Fixed in the back of a gripper's sliding finger, this pin takes the push of a swinging lever. The finger offers a ground hole, 3.000 to 3.003 mm with a 0.3 mm chamfer at its mouth, that starts in the floor of a keyway 4 mm wide and 0.8 mm deep and ends 5.5 mm below the finger's back, which is the datum. The lever's round nose, 2.72 mm across and 3 mm thick, tilts 14.5° each way, with its centre 5.1 to 5.4 mm behind the datum; its tip comes within 3.7 mm. A fixed stop, from 0.3 to 3.6 mm behind the datum, stands 2.75 mm from the pin's axis when the finger is closed, in a window 6 mm wide. The nose pushes sideways with up to 104 N, and an unthrottled stroke strikes the stop harder. The wall round the hole is thin. Hardening is by air cooling; 3,000 a year.

The lever's nose rubs on this pin along a line and the stop strikes it, so it needs a hard steel. I choose stainless 420, air-hardened to 52 HRC. It is turned from bar, flats and slot are milled in one set-up, and shank, flats and slot are ground.

The shank is 0.004 to 0.010 mm tight, light enough for the thin wall. At the shoulder it sees 104 x 6.2 / 2.65 mm³ = 240 MPa.

The head is 5.5 mm across, which puts its side on the stop exactly at closure. Two flats, 3.98 mm apart, fit the keyway and keep the slot square to the lever.

The slot is 2.8 mm wide and its floor is at 3.4 mm, clear of the nose. A 1 mm radius at the root of each prong relieves the corner, and the nose bears at least 0.7 mm above it.

The part in FreeCAD (millimetres):

```python
"""Drive pin."""

import math

import FreeCAD as App
import Part
from FreeCAD import Vector

LEAD_IN = 0.3
HARD_PRESS = 0.01
PIN_HOLE_D = 3
KEYWAY_W, KEYWAY_DEPTH = 4, 0.8  # along the slider's back: it clocks the drive pin by the flats of its head
PIN_SHANK_D, PIN_SHANK_L = PIN_HOLE_D + HARD_PRESS, 5.4
PIN_CENTRE_D = 1.4
PIN_FLATS, PIN_ROOT_R = KEYWAY_W - 0.02, 0.2
PIN_HEAD_D, PIN_HEAD_L, PIN_SLOT_W, PIN_SLOT_DEPTH = 5.5, 6.3, 2.8, 2.9
PIN_SLOT_R = 1  # at the root of each prong; the inner prong takes the closing blow

# Half section, with the root fillet, the chamfered ends and the centre in the shank's end
shank_r, head_r = PIN_SHANK_D / 2, PIN_HEAD_D / 2
root_x, root_y = shank_r + PIN_ROOT_R, -KEYWAY_DEPTH - PIN_ROOT_R
outline = Part.makePolygon([
    Vector(root_x, -KEYWAY_DEPTH, 0),
    Vector(head_r, -KEYWAY_DEPTH, 0),
    Vector(head_r, PIN_HEAD_L - LEAD_IN, 0),
    Vector(head_r - LEAD_IN, PIN_HEAD_L, 0),
    Vector(0, PIN_HEAD_L, 0),
    Vector(0, -PIN_SHANK_L + PIN_CENTRE_D / 2, 0),
    Vector(PIN_CENTRE_D / 2, -PIN_SHANK_L, 0),
    Vector(shank_r - LEAD_IN, -PIN_SHANK_L, 0),
    Vector(shank_r, -PIN_SHANK_L + LEAD_IN, 0),
    Vector(shank_r, root_y, 0),
])
root = Part.Arc(
    Vector(shank_r, root_y, 0),
    Vector(root_x - PIN_ROOT_R * math.sqrt(0.5), root_y + PIN_ROOT_R * math.sqrt(0.5), 0),
    Vector(root_x, -KEYWAY_DEPTH, 0),
).toShape()
section = Part.Face(Part.Wire(outline.Edges + [root]))
pin = section.revolve(Vector(0, 0, 0), Vector(0, 1, 0), 360)

# Two flats, square to the slot, by which the pin is gripped and keyed
for z in (PIN_FLATS / 2, -PIN_FLATS / 2 - PIN_HEAD_D):
    pin = pin.cut(Part.makeBox(PIN_HEAD_D, 2 * PIN_HEAD_L, PIN_HEAD_D, Vector(-PIN_HEAD_D / 2, -PIN_HEAD_L, z)))

# Slot for the lever's nose, with a lead-in
slot = Part.makeBox(
    PIN_SLOT_W, 2 * PIN_SLOT_DEPTH, 2 * PIN_HEAD_D,
    Vector(-PIN_SLOT_W / 2, PIN_HEAD_L - PIN_SLOT_DEPTH, -PIN_HEAD_D),
)
slot = slot.makeFillet(PIN_SLOT_R, [e for e in slot.Edges if e.BoundBox.ZLength > PIN_HEAD_D])
lead_r = PIN_SLOT_W / 2 + LEAD_IN
lead_in = Part.Face(Part.makePolygon([
    Vector(lead_r, PIN_HEAD_L, -PIN_HEAD_D),
    Vector(0, PIN_HEAD_L + lead_r, -PIN_HEAD_D),
    Vector(-lead_r, PIN_HEAD_L, -PIN_HEAD_D),
    Vector(0, PIN_HEAD_L - lead_r, -PIN_HEAD_D),
    Vector(lead_r, PIN_HEAD_L, -PIN_HEAD_D),
])).extrude(Vector(0, 0, 2 * PIN_HEAD_D))
pin = pin.cut(slot).cut(lead_in)

result = pin.removeSplitter()
Part.show(result)
```
